This is the driven wheel of a small belt stage in a wearable joint drive. Heights are from the shoulder of its shaft.

- Belt: GT3 profile, 3 mm pitch, 9 mm wide, running from 4.8 to 13.8 mm. The wheel needs 72 teeth. The small pulley's flanges guide the belt.
- Shaft: hexagon, 6.9 mm across flats, from 0 to 15.5 mm.
- At 15.9 mm stands a bearing. Only its inner ring, 8.3 mm across, may be touched; the outer ring begins at 10.9 mm.
- Below, a fixed round boss of 57 mm diameter rises to 4.8 mm. It is open inside 49 mm. The shaft's foot lies in a 13 mm hole up to 2.5 mm.
- Belt pull up to 111 N, in both directions, at 360 rpm.
- It must lift off by hand when the belt is changed.
- Low weight, as the patient wears it.
- 200 a year.

The torque is 111 N × 34.4 mm = 3.8 Nm. The wheel slides on the hexagon and is held only by its neighbours, with 0.3 mm of float, so it comes off without a puller.

It is milled from 7075 plate. The 72 grooves are 1.2 mm deep with rounded tips, and the 7 mm hexagon is broached through the full 15.6 mm length.

The rim is 9.4 mm wide, so the belt has 0.2 mm to spare on each side. It would hit the fixed boss if the wheel were solid. The underside is therefore hollowed to 61 mm, leaving a 3 mm web at the top and 2.3 mm of rim under the grooves.

Both ends of the hub are 10 mm across: they clear the 13 mm hole below and the bearing's outer ring above. Six 15 mm windows in the web save about 9 g.

CAD program (CadQuery, mm):

```python
"""Large pulley. The shaft's shoulder, from which heights are given, lies at z = 28.5."""

import math
import cadquery as cq


def polar(r, angle, centre=(0, 0)):
    return centre[0] + r * math.cos(math.radians(angle)), centre[1] + r * math.sin(math.radians(angle))


def spread(r, count, first=0):
    return [polar(r, first + k * 360 / count) for k in range(count)]


SMALL_BEARING = (8, 16, 5)
SUN_BEARING_Z = 23
HEX = 7
BELT_PITCH = 3
BELT_CORD = 0.38
LARGE_TEETH = 72
LARGE_R = LARGE_TEETH * BELT_PITCH / math.tau
GROOVE_DEEP, GROOVE_R, GROOVE_MOUTH, TIP_R = 1.2, 0.9, 2.4, 0.25  # the pulleys' 3MGT groove
PULLEY_LOW, PULLEY_HIGH = 33.1, 42.5
LARGE_RIM_ID, LARGE_WEB, LARGE_HUB_D, LARGE_NOSE_D, LARGE_FLOAT = 61, 39.5, 15, 10, 0.3
LARGE_WINDOWS, LARGE_WINDOW_D = spread(19, 6), 15
BRIDGE_LOW = 44
BRIDGE_BEARING_Z = BRIDGE_LOW + 0.4  # clear of the hexagon's upper end
SUN_BEARING_TOP = SUN_BEARING_Z + SMALL_BEARING[2]
LARGE_LOW, LARGE_TOP = SUN_BEARING_TOP + 0.5, BRIDGE_BEARING_Z - LARGE_FLOAT


def pulley_profile(teeth, pitch_r, z):
    """Grooves with round floors, open flanks and rounded tips, the first on +x."""
    tips = pitch_r - BELT_CORD - TIP_R
    floors = pitch_r - BELT_CORD - GROOVE_DEEP + GROOVE_R
    half = math.degrees(math.asin(GROOVE_MOUTH / 2 / tips))
    land = 180 / teeth
    # direction from a tip's centre to the start of its flank, relative to the groove
    (x, y), floor = polar(tips, -half), (floors, 0)
    flank = math.degrees(math.atan2(-y, floors - x) + math.asin((TIP_R + GROOVE_R) / math.dist((x, y), floor))) - 90

    profile = cq.Workplane("XY", origin=(0, 0, z)).moveTo(*polar(TIP_R, -land, polar(tips, half - 2 * land)))
    for k in range(teeth):
        turn = k * 360 / teeth
        before, floor, after = polar(tips, turn - half), polar(floors, turn), polar(tips, turn + half)
        profile = (
            profile.lineTo(*polar(TIP_R, turn - land, before))
            .threePointArc(polar(TIP_R, turn + (flank - land) / 2, before), polar(TIP_R, turn + flank, before))
            .lineTo(*polar(GROOVE_R, turn + flank - 180, floor))
            .threePointArc(polar(GROOVE_R, turn + 180, floor), polar(GROOVE_R, turn + 180 - flank, floor))
            .lineTo(*polar(TIP_R, turn - flank, after))
            .threePointArc(polar(TIP_R, turn + (land - flank) / 2, after), polar(TIP_R, turn + land, after))
        )
    return profile.close()


def bosses(spots, d, z0, z1):
    return cq.Workplane("XY", origin=(0, 0, z0)).pushPoints(spots).circle(d / 2).extrude(z1 - z0)


hexagon = (
    cq.Workplane("XY", origin=(0, 0, LARGE_LOW))
    .polyline(spread(HEX / math.sqrt(3), 6, 30))
    .close()
    .extrude(LARGE_TOP - LARGE_LOW)
)

result = (
    pulley_profile(LARGE_TEETH, LARGE_R, PULLEY_LOW)
    .extrude(PULLEY_HIGH - PULLEY_LOW)
    .cut(bosses([(0, 0)], LARGE_RIM_ID, PULLEY_LOW, LARGE_WEB))
    .union(bosses([(0, 0)], LARGE_HUB_D, PULLEY_LOW, LARGE_WEB))
    .union(bosses([(0, 0)], LARGE_NOSE_D, LARGE_LOW, LARGE_TOP))
    .cut(bosses(LARGE_WINDOWS, LARGE_WINDOW_D, LARGE_WEB, PULLEY_HIGH))
    .cut(hexagon)
)
```
